- Surrounds a PCR cycler's hot block, keeps spills off mains parts below and carries the lid's hinge.
- Datum: block's centre, on the heat sink's top; y forward, z up.
- Block 110 x 74 mm, up to 100 °C. A sponge gasket fills 2.8 mm round it up to z 7.5 and lies 4 mm thick under the deck.
- Sample plate 127.76 x 85.48 mm, z 18.5 to 26.5; fingers need 16 mm at both ends.
- Sink's M3 threads: (±66, ±21), (±55, -62).
- Hinge pin 2.5 mm at y -95.5, z 32.5. The lid leaves two bays for knuckles, 34.5 mm wide, at x ±34.
- Open lid: two 3.2 mm fins at x ±4.9 push up at z 47.5, y -75 to -69.5, with 50 x 160 / 23.25 = 344 N at the middle of that length. With the lid shut they hang through the deck to z 4.3; they swing within 30 mm of the pin.
- Lid's seal, 4 mm wide, lands round the plate.
- Drain tube, 6 mm bore: (76.5, -15). Lid's cable: (74, -83).
- Room: x ±87.3, y -105 to 59.5.
- 70% ethanol; 3,000 a year.

Tray, hinge bracket and lid stop are moulded as one piece, so no joint between them can leak on the mains parts. PBT with 30% glass stays stiff beside a 100 °C block and withstands ethanol.

The pan measures 148 x 96 mm and widens to 160 mm for the fingers: (160 - 127.76) / 2 = 16 mm. Its floor falls 0.5° to a spigot for the drain tube. The screws in the pan stand on islands, 1.4 mm above the floor at the drain's end but only 0.2 mm at the other, less than standing water, so they have sealing washers. A 0.5 mm rim turns spills on the deck inward. There they also run into the two open screw cups at (±55, -62) and would seep past bare screws into the case, so these two have sealing washers as well. All six washers are nylon, 7 mm wide and 0.5 mm thick; the cups' floors are 8.1 mm wide. In the cups, M3 x 8 screws still reach 8 - 2.5 - 0.5 = 5 mm into the sink. A spill stays there until it is swabbed out or dries, so these screws are stainless steel.

Each hinge bore is made of half-slots that open up and down in turn. They hold the pin all round, yet the mould needs no slide.

The open lid's fins bear under a hood. Each pushes 172 N, 2.5 mm from the hood's side wall. Over 5.5 mm of the 2.5 mm roof that makes 172 x 2.5 / 5.7 mm³ = 75 MPa, rather over half the material's strength. Ribs 8 mm deep stiffen the deck near the hinge.

CAD program (build123d, mm):

```python
"""Deck. The brief's datum lies at (0, 105, 137) here."""

import math
from build123d import *

WALL = 2.5
DRAFT = 0.7
BLOCK_Y = 105
SINK_Z = 137
PELTIER_T = 4
BLOCK_Z = SINK_Z + PELTIER_T
BLOCK_W = 110
BLOCK_L = 74
BLOCK_R = 5
BLOCK_BASE = 3.5
COLLAR_GAP = 2.8
SEAL_T = 4
SEAL_SEAT = 1
DECK_Z, DECK_REAR_Y, DECK_FRONT_Y, COVER_X, PAN_W, PAN_L = 165, 4.5, 164, 86.8, 148, 96
PAN_WALL, PAN_DRAFT, PAN_Z, PAN_FALL, FINGER_ROOM = 2, 2, 143.7, 0.5, (160, 40)
DRAIN_AT = (76.5, BLOCK_Y - 15)
DRAIN_BORE = 6
SPIGOT_L = 10
PAN_SCREWS = [(x, y) for x in (-66, 66) for y in (-21, 21)]
DECK_CUPS, DECK_RIBS, DECK_RIB_H = ((-55, -62), (55, -62)), (-46, -27, -9, 9, 27, 46), 8
CABLE_HOLE, DECK_TIE = (74, 22), (58, 22)
HINGE = (9.5, 169.5)
HINGE_R = 4
HINGE_D = 2.5
RIM_Z = HINGE[1] - HINGE_R
TAIL_OFFSET = 15
HOOD_Y = (30, 43.5)
KNUCKLE_X = 34
KNUCKLE_W = 34
POCKET_W = 14
CARRIER_X = 83.5
CUT = Mode.SUBTRACT


def sin(angle):
    return math.sin(math.radians(angle))


def cos(angle):
    return math.cos(math.radians(angle))


def tan(angle):
    return math.tan(math.radians(angle))


def polar(r, angle, about=(0, 0)):
    return about[0] + r * cos(angle), about[1] + r * sin(angle)


def side(x=0):
    return Plane.YZ.offset(x)


def level(z):
    return Plane.XY.offset(z)


def on_block(points):
    return [(x, BLOCK_Y + y) for x, y in points]


def patch(x0, x1, y0, y1, r=0):
    with BuildSketch() as sketch:
        with Locations(((x0 + x1) / 2, (y0 + y1) / 2)):
            Rectangle(abs(x1 - x0), abs(y1 - y0))
        if r:
            fillet(sketch.vertices(), r)
    return sketch.sketch


def pads(w, l, r=0, at=((0, 0),)):
    with BuildSketch() as sketch:
        with Locations(*at):
            add(patch(-w / 2, w / 2, -l / 2, l / 2, r))
    return sketch.sketch


def rounded(shape, r):
    with BuildSketch() as sketch:
        add(shape)
        fillet(sketch.vertices(), r)
    return sketch.sketch


def discs(d, at=((0, 0),)):
    with BuildSketch() as sketch:
        with Locations(*at):
            Circle(d / 2)
    return sketch.sketch


def outline(*points):
    with BuildSketch() as sketch:
        Polygon(*points, align=None)
    return sketch.sketch


def prism(sketch, plane, depth, angle=0, both=False):
    """The sketch extruded from the plane; with a draft angle it narrows as it goes."""
    solids = []
    for face in sketch.faces():
        with BuildPart() as part:
            extrude(face, abs(depth), dir=(0, 0, math.copysign(1, depth)), both=both)
            if angle:
                draft(part.faces().filter_by(Plane.XY, reverse=True), Plane.XY, angle * math.copysign(1, depth))
        solids.append(plane * part.part.solid())
    return Part(solids)


def across(sketch, half=200):
    return prism(sketch, side(), half, both=True)


def tapered(half, top, slope):
    """All between two side planes, +-half at the height top, that close in downward by slope degrees."""
    return prism(outline(*[(s * (half + dz * tan(slope)), top + dz) for s, dz in ((1, 50), (-1, 50), (-1, -90), (1, -90))]), Plane.XZ, 400, both=True)


def pin_slot(x, width, way, reach):
    """Half a hinge bore, open upward (1) or downward (-1); alternate halves hold the pin."""
    r = HINGE_D / 2 + 0.08
    with BuildSketch() as profile:
        Circle(r)
        add(outline(polar(r, -2 * way), (r + reach * tan(2), way * reach), (-r - reach * tan(2), way * reach), polar(r, 180 + 2 * way)))
    return across(Pos(HINGE) * profile.sketch) & Pos(x, 0) * tapered(width / 2, HINGE[1], way)


def pan_plan(grow=0):
    """The pan, with a recess for a finger at each end of the plate."""
    return rounded(pads(PAN_W + 2 * grow, PAN_L + 2 * grow) + pads(*[size + 2 * grow for size in FINGER_ROOM]), 2.5)


def deck_hollows():
    """What opens upward: the pan, whose floor falls to the drain, the seal's seat, the screw cups and the knuckles' windows."""
    with BuildPart() as part:
        add(prism(Pos(0, BLOCK_Y) * pan_plan(), level(DECK_Z - SEAL_SEAT), BLOCK_Z - DECK_Z, PAN_DRAFT))
        split(bisect_by=Plane(Location((0, 0, PAN_Z), (0, PAN_FALL, 0))))
        add(prism(discs(9, on_block(PAN_SCREWS)), level(BLOCK_Z), BLOCK_BASE, 5), mode=CUT)  # the screws stand 0.2 to 1.4 mm above the sloping floor
        add(prism(Pos(0, BLOCK_Y) * pan_plan(SEAL_T + 0.8), level(DECK_Z), -SEAL_SEAT, 1))
        add(prism(discs(9, on_block(DECK_CUPS)), level(DECK_Z), SINK_Z + WALL - DECK_Z, 1))  # spills run in, so these screws have sealing washers too
        add([pin_slot(x, POCKET_W, 1, 4) for x in (-KNUCKLE_X, KNUCKLE_X)])
    return part.part


def deck_cores():
    """What opens downward: the way of the cover's tail, and the knuckles' ends."""
    with BuildPart() as part:
        add(prism(patch(-7.4, 7.4, 7.3, HOOD_Y[1] - 3), level(HINGE[1] + TAIL_OFFSET), -31, -DRAFT))
        for x in (-KNUCKLE_X, KNUCKLE_X):
            add([pin_slot(x + s * 12, 10.6, -1, 8) for s in (-1, 1)])
            add(prism(pads(16, 2.6, at=[(x, HINGE[0])]), level(DECK_Z - WALL), 3.5, 1))
    return part.part


def block_plan(grow=0):
    return pads(BLOCK_W + 2 * grow, BLOCK_L + 2 * grow, BLOCK_R + grow)


under, knuckles = DECK_Z - WALL, [(x, HINGE[0]) for x in (-KNUCKLE_X, KNUCKLE_X)]
rim = lambda inset: patch(inset - COVER_X, COVER_X - inset, HOOD_Y[0] + inset, DECK_FRONT_Y - inset)
with BuildPart() as part:
    add(prism(patch(-COVER_X, COVER_X, DECK_REAR_Y, DECK_FRONT_Y), level(under), WALL, DRAFT))
    add(prism(pads(15, 9, 3, [CABLE_HOLE]), level(DECK_Z), -WALL, 1), mode=CUT)
    fillet(part.faces().sort_by(Axis.Z)[-1].inner_wires()[0].edges(), 1.5)
    add(prism(pads(4, 2, 0.5, [(DECK_TIE[0], DECK_TIE[1] + dy) for dy in (-3, 3)]), level(DECK_Z), -WALL, 1), mode=CUT)
    add(prism(pads(KNUCKLE_W, 7.5, at=[(x, y - 0.75) for x, y in knuckles]), level(DECK_Z), HINGE[1] + 3 - DECK_Z, 1))
    add(prism(rim(0.2) - rim(1.8), level(DECK_Z), RIM_Z - DECK_Z))  # turns spills to the pan and limits the seal's squeeze
    add(prism(patch(-CARRIER_X, CARRIER_X, HOOD_Y[0], HOOD_Y[0] + 2), level(DECK_Z), WALL, 1))  # kerb before the hinge's openings
    add(prism(Pos(0, BLOCK_Y) * pan_plan(PAN_WALL), level(under), BLOCK_Z - under, PAN_DRAFT))  # drip pan
    add(prism(pads(PAN_W + 14, PAN_L + 14, 5, [(0, BLOCK_Y)]), level(under), -SEAL_SEAT, 1))
    add(prism(patch(-10.3, 10.3, *HOOD_Y), level(DECK_Z), HINGE[1] + TAIL_OFFSET + WALL - DECK_Z, 1))  # the open cover's tail bears under it
    add(prism(pads(1.8, 42, at=[(x, 35) for x in DECK_RIBS]) + pads(140, 1.8, at=[(0, 14)]), level(under), -DECK_RIB_H, DRAFT))
    add(prism(discs(13, on_block(DECK_CUPS)), level(under), SINK_Z - under, 1))
    add(prism(discs(6.5, on_block(PAN_SCREWS)), level(BLOCK_Z), -PELTIER_T, 1))
    add(prism(discs(DRAIN_BORE + 0.6, [DRAIN_AT]), level(BLOCK_Z), -SPIGOT_L, DRAFT))
    add(deck_hollows(), mode=CUT)
    add(prism(Pos(0, BLOCK_Y) * block_plan(COLLAR_GAP + 0.15), level(BLOCK_Z), BLOCK_BASE, 5), mode=CUT)
    add(prism(discs(3.4, on_block([*PAN_SCREWS, *DECK_CUPS])), level(SINK_Z), 8), mode=CUT)
    add(prism(discs(4.2, [DRAIN_AT]), level(BLOCK_Z - SPIGOT_L), SPIGOT_L + BLOCK_BASE, DRAFT), mode=CUT)
    add(deck_cores(), mode=CUT)

result = part.part
```
